Carries the push of a gripper's piston down to two levers, and pulls them back up. All heights are from the centre line of the levers' noses, jaws open.
- Levers: two round noses, 1.8 mm, one each side; their centres stay 2.1 to 2.28 mm from the rod's axis. They must be driven both ways with little play.
- Guide: 3.02 mm bore, from +2.4 to +9.5 mm.
- Piston: blind 2.98 mm hole, mouth at +12.5, floor at +17.0 mm, narrowed to 2.8 mm over the last 0.4 mm; pressed together during assembly.
- Jaw plates: one on each side, 3.5 mm apart, past which the lower end slides.
- Stroke: 2.66 mm down, 120 times a minute, greased for life.
- Load: 25 N, which can fall on one nose alone.
- 1,500 a year.

A rod that slides in a guide and is rubbed by two noses needs a hard surface. It is turned from C45, hardened to 52 HRC and ground to 3 mm.

The noses run in a waist 1.82 mm high, which leaves 0.02 mm of play. Its core is 2.2 mm, so a nose at its closest clears it by 2.1 - 0.9 - 1.1 = 0.1 mm. On the push, the upper collar bears on the noses, so the load stays in the 3 mm rod: with all 25 N on one nose, bending is 25 x 2.28 / 2.65 = 22 MPa. The waist carries only the return pull. Its roots have a 0.5 mm radius.

The collars above and below are 1 mm thick and 5.8 mm across, so they reach beyond the noses' centres. The upper one stays 0.5 mm under the guide.

Two flats bring the head down to 3.2 mm. It passes between the jaw plates, and they stop it from turning. The top has a 0.8 mm taper to start the press fit.

The part in CadQuery (millimetres):

```python
"""Piston rod 8."""

from math import atan, degrees, radians, sin
import cadquery as cq

# Cylinder and body
travel = 2  # of each jaw
port_z = 26  # supply
passage_rise = 0  # of the supply's passage over its port
# Shafts and rollers
shaft_z = 4
# Slides
gap = 3.5  # between the two plates
# Drive pins and levers
drive_out = 0  # drive pin outward of the oblong's middle
drive_drop = 3.7  # and below it
nose_arm = 5.1
nose_d = 1.8
# Piston
seal_h = 2.1
# Piston rod and its guide
rod_d = 3
rod_seat = 4.5  # depth in the piston
collar_d = 5.8
collar_h = 1
waist_d = 2.2

RUN = 0.02  # of a lever on its shaft, its pin and the rod's head, and of the rod in its guide
MOUTH = 0.2  # chamfer of holes
PASSAGE_D = 1
PASS = 0.3  # between pieces that pass each other
LAND = 0.8
MAGNET_H = 2
SEAL_PLAY = 0.4
PILOT_H = 0.6  # spigots that centre the spring
TAPER_L, WAIST_R = 0.8, 0.5  # lead-in of the rod, and the roots of its waist

shift = travel / 2  # of each slide from the middle, with the jaws open
passage_z = port_z + passage_rise
# The lever swings its nose equally above and below the shaft while the drive pin crosses from one end of its travel to the other.
lever_open = degrees(atan((shift - drive_out) / drive_drop))
lever_shut = degrees(atan((shift + drive_out) / drive_drop))
swing = lever_open + lever_shut
stroke = 2 * nose_arm * sin(radians(swing / 2))
nose_z = shaft_z + stroke / 2  # with the jaws open
piston_h = 3 * LAND + MAGNET_H + seal_h + SEAL_PLAY
piston_z = passage_z - PASSAGE_D / 2 - MOUTH - piston_h
# Rod, from the middle of its waist
waist_h, blade_t = nose_d + RUN, gap - PASS
rod_l = piston_z - PILOT_H + rod_seat - nose_z


def make_rod():
    """Origin: on the axis, in the waist that takes both levers' noses."""
    r, collar, waist, inner = rod_d / 2, collar_d / 2, waist_d / 2, waist_h / 2
    outer = inner + collar_h
    rod = (
        cq.Workplane("XZ")
        .polyline([(0, -outer), (collar, -outer), (collar, -inner), (waist, -inner), (waist, inner), (collar, inner), (collar, outer),
                   (r, outer), (r, rod_l - TAPER_L), (r - MOUTH, rod_l), (0, rod_l)])
        .close()
        .revolve(360, (0, 0, 0), (0, 1, 0))
        .edges("%CIRCLE")
        .edges(cq.selectors.RadiusNthSelector(0))
        .fillet(WAIST_R)
    )
    # Two flats lie between the slides, which keep the rod from turning
    flats = cq.Workplane("XY").rarray(1, blade_t + collar_d, 1, 2).box(collar_d, collar_d, 2 * outer)
    return rod.cut(flats)


result = make_rod()
```
